Rear wall for a sensor housing that hangs in a workshop lifting arm. It closes the space behind the sensor and keeps fingers and dirt off the wiring.

From the sensor's upright axis, forward positive:
- Sensor: 36 mm across, with free space needed round it.
- Top and bottom plates are 66 mm apart.
- An inner member has its side faces at ±53.5 mm, with an M4 thread in each, 38 mm forward at mid-height. A front cover, inside faces at ±55 mm, goes over it and takes the same screws. The wall may use the gap.
- Both plates have an 8 mm cable slot on a 41 mm radius, from 195 to 235 degrees (0 is forward). It must stay outside the wall.

No load but handling. Make 60 a year.

The gap between inner member and front cover is 1.5 mm, so that is the sheet: 5052 aluminium, which bends without cracking. The wall's two ends slip into the gap and share the cover's screws through 4.5 mm holes, so it needs no fixings of its own.

A plain U would cut across the cable slots. I slant the rear corners instead: from the sides at the axis, the wall runs in to a flat back 25 mm behind it. That makes four bends, and the slant just clears the slot's end. The flat back still leaves 6 mm behind the sensor.

The sides reach 45 mm forward, 7 mm past the screws. Height is 65 mm in a space of 66, so paint and bending errors don't jam it between the plates. Laser cutting and a press brake suit the quantity.

The model, in CadQuery:

```python
"""Cell back."""

import math

import cadquery as cq

CLEAR = {3: 3.4, 4: 4.5, 5: 5.5, 6: 6.6, 8: 9, 10: 11, 12: 13.5, 18: 20}
CELL_Z = 330
CELL_TOP = 406
CELL_PLATE_T = 5
COVER_HALF = 57
COVER_T = 2
CELL_INSIDE = CELL_TOP - CELL_Z - 2 * CELL_PLATE_T
BACK_X, BACK_HALF, BACK_LAP, BACK_T = -25, 24, 45, 1.5
WEB_X = 38
WEB_HALF = COVER_HALF - COVER_T - BACK_T
BEND_R = 2

COVER_H = CELL_INSIDE - 1
BACK_SIDE = WEB_HALF + BACK_T / 2
BEND = math.atan2(BACK_SIDE - BACK_HALF, -BACK_X)


def bent(d, r):
    """The block within the sheet's middle line moved out by d, its bends rounded at r."""
    side = (-d * math.tan(BEND / 2), BACK_SIDE + d)
    back = (BACK_X - d, BACK_HALF + d * math.tan((math.pi / 2 - BEND) / 2))
    half = [(BACK_LAP, BACK_SIDE + d), side, back]
    return (
        cq.Workplane("XY")
        .polyline(half + [(x, -y) for x, y in reversed(half)])
        .close()
        .extrude(COVER_H)
        .edges("|Z and (not >X)")
        .fillet(r)
    )


hole = (
    cq.Workplane("XZ", origin=(WEB_X, 0, COVER_H / 2))
    .circle(CLEAR[4] / 2)
    .extrude(COVER_HALF, both=True)
)

result = bent(BACK_T / 2, BEND_R + BACK_T).cut(bent(-BACK_T / 2, BEND_R)).cut(hole)
```
